Twenty times a year we need the flat cover over the slewing gears of a coil tong, lying on a sheet guard of 425 mm outer radius and on six spacers with M6 threads, at 413 mm radius and every 60° from 0°. All radii are from the slewing axis: a head plate of 270 mm radius turns 150° each way in the cover's middle, a hoop of 400 mm outer radius is welded on top, and between the two a light cable chain rolls on the cover, its fixed end held by two M6 screws, 16 mm apart at 361 mm radius and −108°. It works indoors, where scale dust falls from above, and fitters lift it off by hand over the head plate.

The cover is the floor of the cable's trough as well as a dust lid, so its upper side has to stay flat and free of screw heads where the chain rolls. The six 6.6 mm holes for the spacers lie outside the hoop, and the chain's end is held by two nuts pressed into 8.7 mm holes from below.

It is a plain disc of 3 mm DC01, laser cut in one go. The outside matches the guard at 850 mm. The middle hole is 548 mm, which leaves 4 mm all round the turning head plate: enough for a welded column's scatter, and little for dust. The hoop stiffens the sheet, so it needs no folds. All edges that a hand meets are broken 0.3 mm.

The part in CadQuery (millimetres):

```python
"""Guard lid."""

import math
import cadquery as cq

CLEAR = {6: 6.6, 8: 9, 10: 11, 12: 13.5, 16: 17.5, 20: 22, 24: 25}  # clearance holes
EDGE_BREAK = 0.3
HEAD_D = 540
GUARD_R = 425
LID_T = 3
SPACER_R = 413
LID_HOLE_D = HEAD_D + 8
CLINCH_HOLE_D = 8.7
SPACER_ANGLES = range(0, 360, 60)
CARRIER_RS = (281, 387)
CARRIER_ENDS = (-83, -108)
CARRIER_SCREWS = [(x, 26) for x in (-8, 8)]


def polar(r, angle):
    return r * math.cos(math.radians(angle)), r * math.sin(math.radians(angle))


def circle_of(r, angles):
    return [polar(r, a) for a in angles]


CARRIER_PLACE = cq.Location((0, 0, 0), (0, 0, 1), CARRIER_ENDS[1] + 90) * cq.Location((0, -CARRIER_RS[1], 0))
LID_CARRIER_HOLES = [(CARRIER_PLACE * cq.Location((x, y, 0))).toTuple()[0][:2] for x, y in CARRIER_SCREWS]

result = (
    cq.Workplane("XY")
    .circle(GUARD_R)
    .circle(LID_HOLE_D / 2)
    .extrude(LID_T)
    .edges("%CIRCLE")
    .chamfer(EDGE_BREAK)
    .faces(">Z")
    .workplane(origin=(0, 0, 0))
    .pushPoints(circle_of(SPACER_R, SPACER_ANGLES))
    .hole(CLEAR[6])
    .faces(">Z")
    .workplane(origin=(0, 0, 0))
    .pushPoints(LID_CARRIER_HOLES)
    .hole(CLINCH_HOLE_D)
)
```
